At each end of a beam a rubber buffer has to catch a carriage that overruns. Design its holder, one version for both ends, which are mirror images.

Datum: the beam's underside and the centreline of a slot that runs along it and takes M8 slot nuts. The carriage's striking face lies to one side of the slot, from 24 to 60 mm away, and reaches from the beam's underside to 40 mm below it. On the other side a conductor rail's hangers start 14 mm from the slot; stay clear of them. Under the slot the carriage's keeper roller stands 10 mm ahead of the striking face, and the carriage's end cover, 25 mm ahead of that face, passes 33 mm below the beam. The buffer is 25 mm across and 30 long, with an M6 stud 14 mm long.

An overrun at full speed pushes the buffer with about 1,000 N along the beam. Outdoor use, 60 a year.

The striking face is beside the slot, so the holder must reach sideways as well as down. A 62 mm length of aluminium angle, 5 mm thick, does both: a 55 mm foot under the beam and a 30 mm leg for the buffer.

The holes are in pairs, 19 mm either side of the middle. One row of the foot lies on the slot, and the buffer goes in the leg's opposite hole, 38 mm to the side. At the other end of the beam the rows swap roles, so one part serves both. The edge stops 12 mm past the slot, 2 mm short of the hangers. The leg ends 30 mm below the beam, 3 mm above the end cover's edge. The keeper roller would meet the leg once the buffer is pressed in by 20 mm; 1,000 N on its 491 mm² is 2 MPa, which presses rubber of the usual 55 Shore A in by about 13 mm.

The buffer's axis is 16 mm below the beam, 11 mm below the foot's inner face. Counting only the buffer's 25 mm of width, that bends the leg's root with 1,000 x 11 / (25 x 5² / 6) = 106 MPa, below the yield of 6063-T6. The foot's two screws are 25 mm apart along the slot, to resist the offset push. Sawn, drilled in a jig and anodised.

The part in OpenSCAD (millimetres):

```openscad
// End stop. A length of angle along z: its foot runs along x, its leg along y.
//
// y = 0 is the beam's underside and +y points down; the slot lies at z = 19 or -19, depending on the end.

$fn = 96;

CLEAR_6 = 6.6;
CLEAR_8 = 9;
STOP_W = 62;
STOP_FOOT = 55;
STOP_LEG = 30;
STOP_T = 5;
STOP_HOLE = 19;
STOP_SCREWS = [17, 42];
BUFFER_DROP = 16;
eps = 0.01;

// Hole along +z through a wall that stands on z = 0.
module drill(d, depth) {
    translate([0, 0, -eps])
        cylinder(d = d, h = depth + 2 * eps);
}

module stop() {
    difference() {
        linear_extrude(height = STOP_W, center = true)
            polygon([
                [0, 0], [STOP_FOOT, 0], [STOP_FOOT, STOP_T],
                [STOP_T, STOP_T], [STOP_T, STOP_LEG], [0, STOP_LEG]
            ]);

        for (x = STOP_SCREWS, z = [-STOP_HOLE, STOP_HOLE])
            translate([x, 0, z])
                rotate([-90, 0, 0])
                    drill(CLEAR_8, STOP_T);

        for (z = [-STOP_HOLE, STOP_HOLE])
            translate([0, BUFFER_DROP, z])
                rotate([0, 90, 0])
                    drill(CLEAR_6, STOP_T);
    }
}

stop();
```
